One screw in the middle of a rover's rear wheel holds its trim: a spoked star over a disc. The screw needs a cap that spreads its clamping force and finishes the hub.

- The star has a round recess, 23.1 mm across and 1.5 mm deep, with a 4.5 mm hole in its floor.
- Under the recess floor lie 3.5 mm of star and disc, then an M4 thread.
- Screw: countersunk M4 x 12. It must sit flush and reach at least 5 mm into the thread.
- Lugs elsewhere stop the disc from turning, so the cap carries clamping force only.
- Rain, mud, and knocks from stones.
- Two in each rover: 80 a year.

The screw decides the thickness. Of its 12 mm, 3.5 go through star and disc and 5 into the thread, which leaves 3.5 mm for the cap. The countersink, 9.1 mm wide at the top, meets the 4.5 mm hole 2.3 mm down, so 1.2 mm of plain hole remains under the head.

At 22.8 mm across, the cap drops into the recess with 0.15 mm of play all round and centres itself. It stands 2 mm above the star, and a 1 mm chamfer takes the sharp edge off where stones strike.

It is sintered in PA12 and dyed black. The cap spreads the clamping force over the whole floor of the recess, but takes it in through the countersink, where a head 7.5 mm across bears on only 28 mm², seen from above. Tighten the screw to 0.5 N m: it then pulls with about 625 N, or 22 N/mm² on that seat, half of what PA12 bears before it yields. The 3 N m usual for an M4 in steel would crush it. The piece is a plain disc and can fill a gap in any print run.

The model, in FreeCAD:

```python
"""Rear centre cap, on the wheel's axis.

z points outward from the wheel carrier's outer face: the recess floor lies at 80.46, the cap's top at 83.96.
"""

import FreeCAD as App
import Part
from FreeCAD import Vector

CLEAR = {2.2: 2.7, 2.5: 2.9, 2.9: 3.3, 3: 3.4, 3.5: 4.0, 4: 4.5}
FRONT = dict(tyre_r=100)
REAR = dict(tyre_r=76, face=78)
scale = REAR["tyre_r"] / FRONT["tyre_r"]  # the rear wheel is the front one, smaller
BEAD_HALF = 44.5
TYRE_HALF = 48.5
RIM_LIP_T = 2
DISC_T = 2
SPOKE_T = 3
CENTRE_R = 15


def sunk_head(d):
    """The mouth of a seat for an ISO 10642 head."""
    return round(2.24 * d + 0.1, 1)


def countersunk(shape, z, d):
    head = sunk_head(d)
    depth = (head - d) / 2
    return shape.cut(Part.makeCone(d / 2, head / 2, depth, Vector(0, 0, z - depth)))


tyre_middle = REAR["face"] - TYRE_HALF * scale
disc_seat = tyre_middle + BEAD_HALF * scale + RIM_LIP_T
centre_top = disc_seat + DISC_T + SPOKE_T + 2

top, d = centre_top, 2 * CENTRE_R * scale
cap = Part.makeCylinder(d / 2, 3.5, Vector(0, 0, top - 3.5))
cap = cap.makeChamfer(1, [e for e in cap.Edges if e.CenterOfMass.z > top - 0.01])
cap = cap.cut(Part.makeCylinder(CLEAR[4] / 2, 5.5, Vector(0, 0, top - 4.5)))
cap = countersunk(cap, top, 4)

result = cap
Part.show(result)
```
